Two pulleys at the top of a press frame lead a 5 mm wire rope from a hoist, each turning it through 90°, and 400 are needed a year. Each runs on the plain shank of a 16 mm bolt, between two 21.3 mm spacers that leave 18.6 mm, with the rope's centreline 50 mm from the bolt's axis and the upright's wall 73 mm from it. The press cylinder, 194 mm in diameter, slides towards the left pulley until its upright axis is 133 mm along the frame and 76 mm across it from the pulley's middle. From the hoist's drum the rope rises 405 mm to the right pulley and moves 21 mm sideways, a slant of 3° to the groove. The rope pulls with 0.7 kN and runs only when the table is moved, with grease once a month.

The rope's line sets the groove's root at 95 mm in diameter, 19 times the rope, which is gentle on the wires. The groove has a round bottom of 3 mm radius, so the 5 mm rope is cradled and not pinched. It is 6.5 mm deep, deeper than the rope, so a slack rope stays in. That makes the pulley 108 mm in diameter, 19 mm clear of the wall. The cylinder comes closer: the rim's nearest edge is 79 mm along and 67 mm across from its axis, so 104 mm away, which leaves 6.6 mm.

The groove's sides suit the rope's slant. The rope runs 20 mm before it clears the rim and moves 1.1 mm sideways in that length. Straight sides 6 mm apart would leave it only 0.5 mm of room on each side, so it would chafe on the groove's edge. Each side therefore leans out by 22.5° from the round bottom, which opens the groove to 9.4 mm at the rim and gives the rope 2.2 mm of room there, and the edges are rounded to 1 mm. That leaves lips 4.3 mm thick.

Two pulls of 0.7 kN at right angles load the bore with 1.0 kN. Over 16 x 18 mm that is 3.5 MPa, or 3.7 MPa when the grease hole comes under the load, at a few turns a day. Cast iron runs on a greased steel bolt at that pressure without a bush. The spacers cover the bore's ends, so the monthly grease goes in through a 4 mm hole, drilled at 45° from 17 mm off the axis on one side to the middle of the bore. The pulley is fitted with that side towards the longer spacer, as the frame is only 18 mm from the other side, too close for a grease gun.

At 18 mm wide it has 0.3 mm of play on each side. It is turned from continuous-cast bar, so no pattern is needed. A round tool forms the groove's bottom and follows its sides out. The bore is reamed to 16.2 mm after the grease hole is drilled, which takes off the hole's burr.

CAD program (FreeCAD, mm):

```python
"""Pulley."""

import FreeCAD as App
import Part
from FreeCAD import Vector

PULLEY_D = 108
PULLEY_ROOT = 95
PULLEY_W = 18
PULLEY_BORE = 16.2
ROPE_D = 5
GROOVE_LEAN = 22.5  # degrees that each side leans out, as the rope comes in at a slant
GROOVE_EDGE = 1
GREASE_D = 4
GREASE_R = 17  # from the axis to the hole's mouth, clear of the spacer

pulley = Part.makeCylinder(PULLEY_D / 2, PULLEY_W, Vector(0, 0, -PULLEY_W / 2))

# Rope groove: round at the root, flared to the rim
r = (ROPE_D + 1) / 2
x_root = PULLEY_ROOT / 2
x_arc = x_root + r
x_out = PULLEY_D / 2 + r

lean = App.Rotation(Vector(0, 1, 0), -GROOVE_LEAN)
top_in = Vector(x_arc, 0, 0) + lean.multVec(Vector(0, 0, r))
top_out = Vector(x_arc, 0, 0) + lean.multVec(Vector(x_out - x_root, 0, r))
bottom_out = Vector(top_out.x, 0, -top_out.z)
bottom_in = Vector(top_in.x, 0, -top_in.z)

profile = Part.Wire([
    Part.LineSegment(top_in, top_out).toShape(),
    Part.LineSegment(top_out, bottom_out).toShape(),
    Part.LineSegment(bottom_out, bottom_in).toShape(),
    Part.Arc(bottom_in, Vector(x_root, 0, 0), top_in).toShape(),
])
groove = Part.Face(profile).revolve(Vector(0, 0, 0), Vector(0, 0, 1), 360)
pulley = pulley.cut(groove)

# Round the groove's edges at the rim
groove_edges = [
    e for e in pulley.Edges
    if isinstance(e.Curve, Part.Circle)
    and abs(e.Curve.Radius - PULLEY_D / 2) < 0.01
    and abs(e.Curve.Center.z) < PULLEY_W / 2 - 0.01
]
pulley = pulley.makeFillet(GROOVE_EDGE, groove_edges)

bore = Part.makeCylinder(PULLEY_BORE / 2, PULLEY_W + 2, Vector(0, 0, -PULLEY_W / 2 - 1))
pulley = pulley.cut(bore)

# Grease hole: at 45 degrees from the longer spacer's side to the middle of the bore
reach = GREASE_R + GREASE_D / 2
mouth = Vector(0, reach, -PULLEY_W / 2 - GREASE_D / 2)
grease_hole = Part.makeCylinder(GREASE_D / 2, reach * 2 ** 0.5, mouth, Vector(0, -1, 1))
pulley = pulley.cut(grease_hole)

result = pulley
Part.show(result)
```
